In a pressure gauge, a coiled steel tube moves a link as oil pressure rises. This part shuts the tube's free end and carries the link's pivot.

- Tube end: 3.5 mm wide, 4 mm high, corners 1.7 mm, straight for more than 30 mm.
- Pivot: an M2 shoulder screw with 3.2 mm below its shoulder, square to the tube's width, 7 mm beyond the tube's end. Its seat lies level with the tube's centreline.
- The link's eye is 5.3 mm across and turns freely on that seat.
- Oil pressure: 971 bar, pushing the part off the tube with 1.1 kN. The joint must be tight for life. The link adds at most 11 N.
- Height available: 8 mm below the tube's centreline and 5.7 mm above.
- Surrounded by silicone oil.
- Yearly need: 20,000.

The joint decides the shape. Soft solder or glue would be doubtful under 1.1 kN for life, so I silver-braze the tube into a pocket. The pocket is 5 mm deep with 0.07 mm of gap all round, which the braze fills. Over the tube's girth of 12.1 mm, the shear is 1,100 / (5 × 12.1) = 18 MPa.

The body is 6.5 x 7 mm, which leaves 1.43 mm of brass round the pocket on every side and 3 mm of solid metal behind it.

Beyond the body, the upper half is cut away to leave a tongue 3.5 mm thick. Its top is level with the tube's centreline, as the link needs. The M2 hole is 4 mm from the step, so the link's eye turns with 1.35 mm to spare.

Free-cutting brass C360 brazes well and takes the small thread cleanly. The part is sawn from flat bar of finished section, so only pocket, tongue and thread are left to machine. The pocket's round corners suit a milling cutter.

The model, in FreeCAD:

```python
"""End piece. x runs along the tube's centreline from the pocket's mouth, so the tube's end lies at x = 5 and the pivot at x = 12; z = 0 is the link's seat."""

import FreeCAD as App
import Part
from FreeCAD import Vector

TUBE_W = 3.5
TUBE_H = 4
TUBE_CORNER_R = 1.7
BRAZE_GAP, POCKET_DEPTH = 0.07, 5
END_W, END_H, END_BODY_L, END_PIN, END_L = 6.5, 7, 8, 12, 15


def tube_seat():
    """The brazing pocket for the tube's free end."""
    w = TUBE_W + 2 * BRAZE_GAP
    h = TUBE_H + 2 * BRAZE_GAP
    seat = Part.makeBox(POCKET_DEPTH, w, h, Vector(0, -w / 2, -h / 2))
    corners = [e for e in seat.Edges if abs(e.Length - POCKET_DEPTH) < 1e-6]
    return seat.makeFillet(TUBE_CORNER_R + BRAZE_GAP, corners)


end = Part.makeBox(END_L, END_W, END_H, Vector(0, -END_W / 2, -END_H / 2))
end = end.cut(Part.makeBox(END_L, END_W, END_H, Vector(END_BODY_L, -END_W / 2, 0)))
end = end.cut(tube_seat())
end = end.cut(Part.makeCylinder(1, 2 * END_H, Vector(END_PIN, 0, -END_H)))  # M2

result = end.removeSplitter()
Part.show(result)
```
